The neck of our toy robot is split down its middle plane, and this is the left half. The origin is the lower pivot: y rear, z up, x outward from the middle plane.

- Right half: meets this one at x 0, with two 2.2 mm pegs, 2.2 long, at (y, z) = (5.0, 8.2) and (6.2, 19.6).
- Foot: a tongue 2.0 mm thick over both halves, of radius 3.6 round the pivot, with a 2.8 mm trunnion out to x 6.0. Below the pivot the tongue widens to 8.9 mm where it meets a round plate, 6.2 mm down. The neck swings on it 38 degrees forward and 53.5 back.
- Rubber pad, 3.6 wide and 2.0 thick: sits against the tongue's rim, 28 degrees behind upright, and must be held to 1.7 mm of radial depth.
- Head: turns on a 3.6 mm stem at (6.4, 26.7). Its fork's face is at x 3.7. An O-ring, 6 mm bore and 1.5 cord, goes between and must be squeezed 20%.

The head weighs 45 g, and children pose it by hand. 200,000 a year.

Splitting the neck lets two simple mouldings close round a tongue, a trunnion and a pad that could not otherwise get in. ABS is stiff enough for a 45 g head, and keeps the sizes that set the rubber's squeeze.

The half is 3.5 mm thick, which leaves 0.2 mm to the fork. The O-ring's groove is 1.0 mm deep, so the ring has 1.2 mm of room for its 1.5 mm cord: the 20% asked for. The groove starts at 6.3 mm, which stretches the ring 5% and keeps it in place during assembly. Round it the eye is 11.6 mm across.

Below, the wall starts at x 1.1 and clears the tongue by 0.1. A barrel out to x 8.1 holds the trunnion in a 3.0 mm bore. The layer between wall and middle plane is cut back to 5.2 mm from the pivot at the pad. The rubber pushes the trunnion 0.1 mm off centre, to the far side of its bore, which gives the pad its 1.7 mm. A cut at 5.3 mm would do so only while the trunnion is centred, and would leave the pushed pad 1.8 mm: 0.1 too much. The pad lies in both halves, so the right half's designer is asked for the same cut, 5.2 mm from the pivot. Peg sockets are 2.4 mm deep, so the halves meet before the pegs bottom. Pockets in the outer face even out the wall.

The model, in CadQuery:

```python
"""Left neck, with the lower pivot at the origin. Here x points to the rear and y up, and outward from the middle plane is -z."""

import math
import cadquery as cq

DRAFT = 0.6
WALL = 1.5
PIVOT_PLAY = 0.2
END_PLAY = 0.2
PEG = 2.2
NECK, EAR = (0.0, 50.2), (6.4, 76.9)  # the two pivots, to the rear of and above the robot's wheel axle
TONGUE = 2.0
TONGUE_R = 3.6
NECK_HALF = 3.5
BARREL = 5.4
BARREL_X = 8.1
PIVOT = 3.0
NECK_TOP = 7.8
NECK_EYE = 11.6
NECK_PEG_LENGTH = 2.2
BRAKE, BRAKE_SQUEEZE, BRAKE_ANGLE = (2.2, 3.6), 0.5, 28  # the rubber pad on the tongue: length and width
NECK_FRONT, NECK_REAR = [(-2.4, 1.2), (0.1, 7.0), (2.0, 16.0)], [(10.2, 12.0), (9.1, 6.8), (7.6, 4.2), (6.4, 4.0), (4.6, 0.4), (1.5, -2.2)]  # from the lower pivot
HEAD_GROOVE = (6.3, 9.7)
HEAD_GROOVE_DEPTH = 1.0
NECK_PEGS = [(5.0, 8.2), (6.2, 19.6)]
NECK_POCKETS = [[(2.4, 10.9), (8.8, 10.9), (9.0, 13.4), (2.9, 13.4)], [(3.1, 14.4), (9.0, 14.4), (9.0, 17.0), (3.4, 17.0)]]
NECK_PANEL, NECK_PANEL_DEPTH = [(0.2, 4.6), (6.4, 4.9), (8.2, 7.2), (8.8, 10.0), (1.8, 10.0)], 0.2
EAR_STEM = 3.6


def drafted(points, start, end):
    """The counterclockwise outline raised from one height to another: true to size at start, its sides leaning in toward end."""
    inset = abs(end - start) * math.tan(math.radians(DRAFT))
    before, after = points[-1:] + points[:-1], points[1:] + points[:1]
    base, top = [], []
    for (x0, y0), (x, y), (x1, y1) in zip(before, points, after):
        a, b = math.atan2(y - y0, x - x0), math.atan2(y1 - y, x1 - x)
        middle, shift = (a + b) / 2, inset / math.cos((b - a) / 2)
        base.append(cq.Vector(x, y, start))
        top.append(cq.Vector(x - shift * math.sin(middle), y + shift * math.cos(middle), end))
    loops = [base, top] + [[base[i - 1], base[i], top[i], top[i - 1]] for i in range(len(points))]
    faces = [cq.Face.makeFromWires(cq.Wire.makePolygon(loop, close=True)) for loop in loops]
    return cq.Workplane(obj=cq.Solid.makeSolid(cq.Shell.makeShell(faces)))


def drafted_disc(center, d, start, end):
    """A disc raised in the same way, toward -z."""
    height = start - end
    inset = height * math.tan(math.radians(DRAFT))
    return cq.Workplane(obj=cq.Solid.makeCone(d / 2, d / 2 - inset, height, cq.Vector(*center, start), cq.Vector(0, 0, -1)))


def bore(d, mouth, end, lead=0.15):
    """A hole along z, with a lead-in at its mouth."""
    step = math.copysign(lead, end - mouth)
    return (
        cq.Workplane("XZ")
        .polyline([(0, mouth), (d / 2 + lead, mouth), (d / 2, mouth + step), (d / 2, end), (0, end)])
        .close()
        .revolve(360, (0, 0, 0), (0, 1, 0))
    )


eye, slot = (EAR[0] - NECK[0], EAR[1] - NECK[1]), TONGUE / 2 + 0.1
outline = [*NECK_FRONT, (eye[0] - NECK_TOP / 2, eye[1]), (eye[0] + NECK_TOP / 2, eye[1]), *NECK_REAR]

neck = (
    drafted(outline[::-1], -slot, -NECK_HALF)
    .union(drafted_disc((0, 0), BARREL, -slot, -NECK_HALF))
    .union(drafted_disc(eye, NECK_EYE, -slot, -NECK_HALF))
)

brake_reach = TONGUE_R + BRAKE[0] - BRAKE_SQUEEZE - PIVOT_PLAY / 2
joint = (
    cq.Workplane("XY")
    .polyline(outline)
    .close()
    .extrude(-slot)
    .union(cq.Workplane("XY").center(*eye).circle(NECK_EYE / 2).extrude(-slot))
    .cut(cq.Workplane("XY").circle(TONGUE_R + 0.7).extrude(-slot))
    .cut(cq.Workplane("XY").center(BARREL / 2, (2.5 - BARREL) / 2).rect(3 * BARREL, 2.5 + BARREL).extrude(-slot))
    # for the brake pad, which pushes the trunnion to the far side of its bore
    .cut(
        cq.Workplane("XY")
        .transformed(rotate=(0, 0, 90 - BRAKE_ANGLE))
        .center(brake_reach / 2, 0)
        .rect(brake_reach, BRAKE[1])
        .extrude(-slot)
    )
)

neck = neck.union(joint).union(drafted_disc((0, 0), BARREL - 0.06, -NECK_HALF, -BARREL_X))

for pocket in NECK_POCKETS:
    neck = neck.cut(drafted(pocket, -NECK_HALF, -WALL))

outer_face = cq.Workplane("XY", origin=(0, 0, -NECK_HALF))
neck = neck.cut(outer_face.polyline(NECK_PANEL).close().extrude(NECK_PANEL_DEPTH))
neck = neck.cut(bore(PIVOT, -slot, -BARREL_X))
neck = neck.cut(bore(EAR_STEM + PIVOT_PLAY, -NECK_HALF, 0).translate((*eye, 0)))

# for the friction ring
inner, outer = (d / 2 for d in HEAD_GROOVE)
neck = neck.cut(
    cq.Workplane("XY", origin=(*eye, -NECK_HALF)).circle(outer).circle(inner).extrude(HEAD_GROOVE_DEPTH)
)

for x, y in NECK_PEGS:
    neck = neck.cut(bore(PEG, 0, -NECK_PEG_LENGTH - END_PLAY).translate((x, y, 0)))

result = neck
```
